On a belt conveyor the tail roller's bearing plate must slide 12 mm either way to tension the belt, and this part links it to the fixed side plate. Measured from the roller's axis, the bearing plate reaches 75 mm back and the side plate begins 87 mm back; both are 10 mm thick, lie in one plane and end 110 mm below the axis. The side plate has M8 threads 115 and 205 mm back, both 75 mm below the axis. A jack screw pushes at that same height, 230 mm back and 8 mm outside the plates' outer face, from a lug 252 mm back. The bearing housing covers 34 mm above and below the axis. The belt pulls each side with about 750 N. There is one on each side, 50 a year.

The strap carries the belt's pull past the gap between the two plates and guides the sliding one. It is a flat bar, 250 x 60 x 10 mm, laser-cut from stainless 304.

It lies on the outer faces. Its front 95 mm overlaps the bearing plate and is welded there. It runs from 45 to 105 mm below the axis, which leaves 11 mm under the bearing housing.

Two slots, 33 x 9 mm, pass the M8 bolts and allow 12 mm each way. They lie in one line along the pull, so they also keep the roller's plate straight while it moves.

The back end is plain and 10 mm thick, so the jack screw bears on it 8 mm out. The pull acts 75 mm above the strap's middle: 750 x 75 = 56 N m, about 9 MPa in a section 60 mm high. Stiffness matters here, not strength.

The model, in CadQuery:

```python
"""Take-up strap."""

import cadquery as cq

SIDE_T = 10
TAKE_UP, STRAP_Z, STRAP_BOLTS, STRAP_END = 12, -75, (-205, -115), -230  # from the tail roller's axis

# Rectangles with round corners.
slots = (
    cq.Workplane("YZ")
    .pushPoints([(y, STRAP_Z) for y in STRAP_BOLTS])
    .rect(2 * TAKE_UP + 9, 9)
    .extrude(SIDE_T, both=True)
    .edges("|X")
    .fillet(4.4)
)

piece = (
    cq.Workplane("YZ")
    .center((STRAP_END + 20) / 2, STRAP_Z)
    .rect(20 - STRAP_END, 2 * 30)
    .extrude(SIDE_T / 2, both=True)
    .edges("|X")
    .fillet(3)
    .cut(slots)
)

result = piece
```
